- Carries the levelling feet and castors at one end of a 600 mm server cabinet, and passes their load into the folded steel base.
- Datum: the inner face of the base's end skirt, on the cabinet's centreline. The side skirts' inner faces are 297 mm to either side.
- Two M12 feet: 265 mm either side, 18.5 mm in from the end skirt.
- Two M12 castor stems: 195 mm either side, 44.5 mm in. Their swivel heads are 44 mm across and bear on the underside.
- Underside 66 mm above the floor; the base plate starts 21 mm higher.
- An air flap behind it starts 81.5 mm in from the end skirt.
- Worst load: 7.7 kN up on one foot, when an uneven floor leaves a full cabinet on two diagonal feet.
- Indoors, dry.
- 2,400 a year.

The foot stands 32 mm from the side skirt, so the piece is a short, heavily loaded beam that must also hold threads. I make it a flat bar of S235, 12 mm thick: one full diameter of thread for each M12 stem, with no nuts to weld.

It is 593 mm long and lies between the side skirts, with its long edge on the end skirt, so three edges can be welded. The skirts' inner faces are 594 mm apart; a bar of that full length would have no play, and a base folded slightly narrow wouldn't take it. The welds bridge the 0.5 mm at each end. The 80 mm width stays clear of the air flap and leaves 13.5 mm of plate behind the castor heads.

If the side weld took everything, bending at the foot's hole would be 7,700 × 32 / 1,632 mm³ = 151 MPa. The end weld lowers that.

The outline and four holes are laser-cut, the holes tapped, and the bar is welded in and powder-coated with the frame, threads masked. The corners have 4 mm radii.

The model, in FreeCAD:

```python
"""Rack bolster. Carries two feet and two castors on M12 threads."""

import FreeCAD as App
import Part
from FreeCAD import Vector

RACK_W = 600
COOLER_W = 300
DEPTH = 1400
DOOR_D, SEAL = 22, 8.5  # a door's depth, and the gap behind it
BASE_T = 3
BOLSTER_T = 12
BOLSTER_PLAY = 1  # between the side skirts, for a base folded slightly narrow
FRAME_Y = DEPTH / 2 - DOOR_D - SEAL
BOLSTER_Y = FRAME_Y - BASE_T
BOLSTER_D = {RACK_W: 80, COOLER_W: 160}
FOOT_AT, CASTOR_AT = {RACK_W: (265, 648), COOLER_W: (130, 530)}, {RACK_W: (195, 622), COOLER_W: (100, 607)}
SIDES = (-1, 1)
w = RACK_W

length = w - 2 * BASE_T - BOLSTER_PLAY
bolster = Part.makeBox(length, BOLSTER_D[w], BOLSTER_T, Vector(-length / 2, 0, 0))
upright = [e for e in bolster.Edges if abs(e.tangentAt(e.FirstParameter).z) > 0.99]
bolster = bolster.makeFillet(4, upright)

holes = [
    Part.makeCylinder(12 / 2, BOLSTER_T + 2, Vector(s * x, BOLSTER_Y - y, -1))
    for s in SIDES
    for x, y in (FOOT_AT[w], CASTOR_AT[w])
]
bolster = bolster.cut(holes)

result = bolster
Part.show(result)
```
